- Side wall of an incubator's chamber, 400 mm wide and 320 high. It holds a shelf at three heights and lets in fresh air.
- Datum: mid-height, at the front edge. Floor and ceiling sheets meet it 147 mm below and above; the back is at depth 255 mm.
- The shelf's side rails are 8 mm rods, 388 mm between centres. Guard rods of 6 mm, 37.5 mm above them, must run close under the next support. Each shelf needs 50 mm free above it.
- A shelf carries 200 N, 100 on each side, centred at depth 135 mm, or 15 when drawn out.
- Outside, a 228 x 50 mm air box with a 13 mm inlet is centred 120 mm below the datum.
- A heat plate's studs stand 13 mm below and 87 above the datum, at depths 72.5 and 182.5.
- Spills, ethanol, 80 °C.
- 6,000 a year, left and right.

Separate shelf rails would add parts and crevices, so the wall carries the shelf itself. Eight ribs, 8 mm high, are pressed into 1 mm stainless 304, which stands spills and ethanol. One small tool makes them all.

Four rows at 80 mm pitch make three levels. The rail rests on a rib's 45 degree flank, and the guard runs about 2 mm under the row above. The studs fall on the flats between the rows.

Each row has two ribs, 100 mm long. Drawn out by 120 mm, the shelf's load lies 25.5 mm in front of the first rib's straight flank, so its guards catch under the ribs above. They push up there with about 44 N, at the flank's far end, 58 mm further back. The front rib then takes about 144 N.

Fresh air comes through a 30 x 5 mm slot in each of the lowest ribs. Together they have 289 mm², over twice the duct's 133.

Front and back halves match, so one part fits both sides.

The model, in FreeCAD:

```python
"""Chamber side.

The origin is in the middle of the chamber's face, 127.5 mm behind the brief's datum.
x points down and z into the chamber; y points to the back on the left wall, to the front on the right.
"""

import math

import FreeCAD as App
import Part
from FreeCAD import Vector

SKIN = 1
ROOM_H = 320
ROOM_D = 250
RIM = 5
WALL_D = ROOM_D + RIM
UPSTAND = 13
RIB_PITCH, RIB_W, RIB_L, RIB_H, RIB_Y = 80, 42, 100, 8, 58
INLET_SLOT = (30, 5)
Z = Vector(0, 0, 1)
BOTH = (-1, 1)


def slot(length, width, height):
    """A round-ended block along y, standing on z = 0."""
    r, y = width / 2, (length - width) / 2
    outline = Part.Wire([
        Part.LineSegment(Vector(r, -y, 0), Vector(r, y, 0)).toShape(),
        Part.Arc(Vector(r, y, 0), Vector(0, y + r, 0), Vector(-r, y, 0)).toShape(),
        Part.LineSegment(Vector(-r, y, 0), Vector(-r, -y, 0)).toShape(),
        Part.Arc(Vector(-r, -y, 0), Vector(0, -y - r, 0), Vector(r, -y, 0)).toShape(),
    ])
    return Part.Face(outline).extrude(Vector(0, 0, height))


def section(y, t, radius):
    """The cut through half a rib, from its middle out to its flange."""
    root, mid = RIB_W / 2 - 0.2, -SKIN / 2
    setback = radius * math.tan(math.radians(22.5))
    upper_bend = Vector(root - RIB_H - setback, y, mid + RIB_H - radius)
    lower_bend = Vector(root + setback, y, mid + radius)

    def on_bend(centre, r, angle):
        a = math.radians(angle)
        return centre + Vector(r * math.sin(a), 0, r * math.cos(a))

    def skin_line(d):
        """Edges and end points of the sheet's face at d from its middle."""
        start = Vector(0, y, mid + RIB_H + d)
        end = Vector(RIB_W / 2 + 3, y, mid + d)
        a = [on_bend(upper_bend, radius + d, angle) for angle in (0, 22.5, 45)]
        b = [on_bend(lower_bend, d - radius, angle) for angle in (45, 22.5, 0)]
        edges = [
            Part.LineSegment(start, a[0]).toShape(),
            Part.Arc(*a).toShape(),
            Part.LineSegment(a[2], b[0]).toShape(),
            Part.Arc(*b).toShape(),
            Part.LineSegment(b[2], end).toShape(),
        ]
        return edges, start, end

    top, top_start, top_end = skin_line(t / 2)
    bottom, bottom_start, bottom_end = skin_line(-t / 2)
    edges = top + [Part.LineSegment(top_end, bottom_end).toShape()]
    edges += bottom[::-1] + [Part.LineSegment(bottom_start, top_start).toShape()]
    return Part.Face(Part.Wire(edges))


def rib():
    """One drawn rib, with flanks at 45 degrees; the chamber's face is z = 0."""
    y = (RIB_W - RIB_L) / 2
    cut = section(y, SKIN, 3)
    flank = cut.extrude(Vector(0, RIB_L - RIB_W, 0))
    end = cut.revolve(Vector(0, y, 0), -Z, 180)
    others = [piece.rotated(Vector(0, 0, 0), Z, 180) for piece in (flank, end)]
    return flank.multiFuse([end] + others).removeSplitter()


def ribbed(blank, rows):
    places = [
        Vector((i - (rows - 1) / 2) * RIB_PITCH, s * RIB_Y, 0)
        for i in range(rows)
        for s in BOTH
    ]
    opening = slot(RIB_L + 4, RIB_W + 4, -SKIN)
    wall = blank.cut([opening.translated(p) for p in places])
    shape = rib()
    return wall.multiFuse([shape.translated(p) for p in places]).removeSplitter()


slotted = True

width = ROOM_H - 2 * UPSTAND
sheet = Part.makeBox(width, WALL_D, SKIN, Vector(-width / 2, -WALL_D / 2, -SKIN))
side = ribbed(sheet, 4)
if slotted:  # fresh air comes in through the lowest ribs
    inlet = slot(*INLET_SLOT, RIB_H)
    side = side.cut([inlet.translated(Vector(1.5 * RIB_PITCH, s * RIB_Y, 0)) for s in BOTH])

result = side
Part.show(result)
```
